Design the piston rod for the pair of single-acting rams that raise a stacker's fork carriage through chains. Two per truck, 300 a year.

Datum: the rod's seat on the piston, with the ram closed.
- The piston has a socket for a 41.275 rod, 10 deep, and a 13.5 through hole from below.
- The gland and its wiper are made for 41.275. The gland's top face is 991 above datum.
- A crosshead block, 19 thick with a 13.5 hole, sits on the rod's upper end and must never touch the gland. Its chain sheave's axis is 112 above the rod's end, and nothing guides it sideways.

Stroke is 925. Each rod pushes 16 kN at rated load; the relief valve allows 28 kN. The polyurethane wiper passes over the rod's end at assembly.

The gland fixes the diameter at 41.275, a stock size of ground and hardened shaft. I buy it as bar, saw it, and machine only the ends; hard chrome protects the running surface.

Length follows from the closed ram: 1,000 puts the crosshead 9 above the gland.

Buckling is the real check, since the top is free. Fully out, the sheave's axis stands 1,046 above the gland. As a column held fast in the gland and free at the top, the rod fails at π²EI / (2 x 1,046)² = 66 kN, four times the rated push and 2.3 times the relief limit.

Each end has an M12 thread 30 deep for the screw that holds piston or crosshead. The chain always presses both onto the rod, so these screws carry little. The ends are ground square to carry the thrust, with a 15 degree lead-in, 0.45 deep, that lets the wiper slide on uncut. Both ends are alike, so the rod can't be fitted the wrong way round.

The model, in CadQuery:

```python
"""Free-lift cylinder rod."""

import cadquery as cq

ROD_D = 41.275
LEAD_IN = (0.45, 1.7)
FREE_ROD = 1000

length = FREE_ROD

r, (less, run) = ROD_D / 2, LEAD_IN
result = (
    cq.Workplane("XZ")
    .polyline([(0, 0), (r - less, 0), (r, run), (r, length - run), (r - less, length), (0, length)])
    .close()
    .revolve(360, (0, 0, 0), (0, 1, 0))
    .faces(">Z")
    .workplane(origin=(0, 0, length))
    .hole(12, 30)
    .faces("<Z")
    .workplane(origin=(0, 0, 0))
    .hole(12, 30)
)
```
